A robotic mower's wheel must not load its gearbox sideways. This shaft carries the wheel and takes only torque from the gearbox. All positions are from the gearbox's front face, in mm.

- Gearbox: boss 2 high; shaft 8 in diameter, ending at 14, with a 3 x 16 cross pin at 8.5; allow about 0.05 of misalignment and some end play
- Housing bore: 22 or more up to the bearings; a circlip at 17 to 18, fitted before this part goes in from the gearbox side, leaves 14.6 clear
- Bearings 10 x 22 x 6 at 18 to 24 and 33 to 39, inner ring land 13.8; then a standard 10 mm shaft circlip
- Lip seal for a 10 mm shaft, 41.5 to 48.5
- Wheel: steel driver at 50 to 57, slotted 3 deep in its inner face for a 3 x 24 dowel; plastic web to 60; M8 washer and lock nut outside
- 8 N m peak with 220 N across the wheel at 60
- Wet grass; 40,000 a year

Every diameter shares one axis, so this is a turned part. Stainless 303 cuts freely and stands wet grass.

The gearbox end is a 16 mm socket with an 8.3 mm bore. Its 3.1 mm slot runs to z = 11 and takes the cross pin, leaving the gearbox shaft 0.05 mm of float to each side of the pin, 0.15 mm along the pin and 1 mm along the axis. The socket stops at 16. A 13 mm neck then passes through the circlip's 14.6 mm opening and forms the shoulder for the first bearing.

The 10 mm length carries bearings, circlip groove and seal. At the groove, 9.6 mm across, 220 N × 21 mm bends it to 53 MPa and 8 N m twists it to 46 MPa. The combined stress is about 96 MPa there and about 100 MPa at the dowel's hole, both under half the yield strength. The dowel's hole is reamed to 2.99 to 3.00 mm and drawn at the middle, 2.995 mm. A standard m6 dowel measures 3.002 to 3.008 mm, so it presses in with 0.002 to 0.018 mm of interference. A hole of 2.97 mm would be too tight: its 0.032 to 0.038 mm of interference would score the hole and yield the steel round it.

The M8 end begins at a shoulder 0.2 mm below the web's face. The washer lands on steel, and the nut cannot crush the plastic.

CAD program (build123d, mm):

```python
"""Wheel spindle."""

from build123d import *

WALL = 3
WHEEL_Y = 154
WEB_Z = 16
DRIVER_T = 7
PAD_Y = 113
GEARBOX_SHAFT_L = 14
SPINDLE_D = 10
SOCKET_D = 16
CROSS_PIN = 3
BEARING_W = 6
BEARINGS_Z = (18, 33)
CIRCLIP_Z = BEARINGS_Z[1] + BEARING_W
CIRCLIP_GROOVE = 9.6
CIRCLIP_SLOT = 1.1
SOCKET_Z = 2.5
SOCKET_END = 16
SOCKET_BORE = 8.3
WHEEL_PIN_HOLE = CROSS_PIN - 0.005  # reamed to 2.99 to 3.00, a press fit for an m6 dowel
COUPLING_SLOT, COUPLING_SLOT_Z = 3.1, 11
DRIVER_Z = WHEEL_Y - PAD_Y + WEB_Z - DRIVER_T
WHEEL_PIN_Z = DRIVER_Z + CROSS_PIN / 2
NUT_Z = WHEEL_Y - PAD_Y + WEB_Z + WALL
SPINDLE_END, NUT_STOP = NUT_Z + 13, NUT_Z - 0.2  # the washer comes down on the steel shoulder


def turned(profile, x=0):
    """A body of revolution from (radius, z) points, upright at x."""
    with BuildPart() as body:
        with BuildSketch(Plane.XZ.shift_origin((x, 0, 0))):
            with BuildLine():
                Polyline(*profile, close=True)
            make_face()
        revolve(axis=Axis((x, 0, 0), (0, 0, 1)))
    return body.part


r, shoulder = SPINDLE_D / 2, BEARINGS_Z[0]
with BuildPart() as spindle:
    add(turned([(0, SOCKET_Z), (SOCKET_D / 2, SOCKET_Z), (SOCKET_D / 2, SOCKET_END), (6.5, SOCKET_END), (6.5, shoulder), (r, shoulder), (r, CIRCLIP_Z), (CIRCLIP_GROOVE / 2, CIRCLIP_Z),
                (CIRCLIP_GROOVE / 2, CIRCLIP_Z + CIRCLIP_SLOT), (r, CIRCLIP_Z + CIRCLIP_SLOT), (r, NUT_STOP - 0.8), (r - 0.2, NUT_STOP), (4, NUT_STOP), (4, SPINDLE_END - 0.8), (3.2, SPINDLE_END), (0, SPINDLE_END)]))
    add(turned([(0, SOCKET_Z), (SOCKET_BORE / 2 + 0.5, SOCKET_Z), (SOCKET_BORE / 2, SOCKET_Z + 0.5), (SOCKET_BORE / 2, GEARBOX_SHAFT_L + 1), (0, GEARBOX_SHAFT_L + 1)]), mode=Mode.SUBTRACT)
    with BuildSketch(Plane.XY.offset(SOCKET_Z)):  # the coupling pin drives in this slot
        Rectangle(SOCKET_D + 2, COUPLING_SLOT)
    extrude(amount=COUPLING_SLOT_Z - SOCKET_Z, mode=Mode.SUBTRACT)
    with Locations((0, 0, WHEEL_PIN_Z)):
        Cylinder(WHEEL_PIN_HOLE / 2, SPINDLE_D + 2, rotation=(0, 90, 0), mode=Mode.SUBTRACT)

result = spindle.part
```
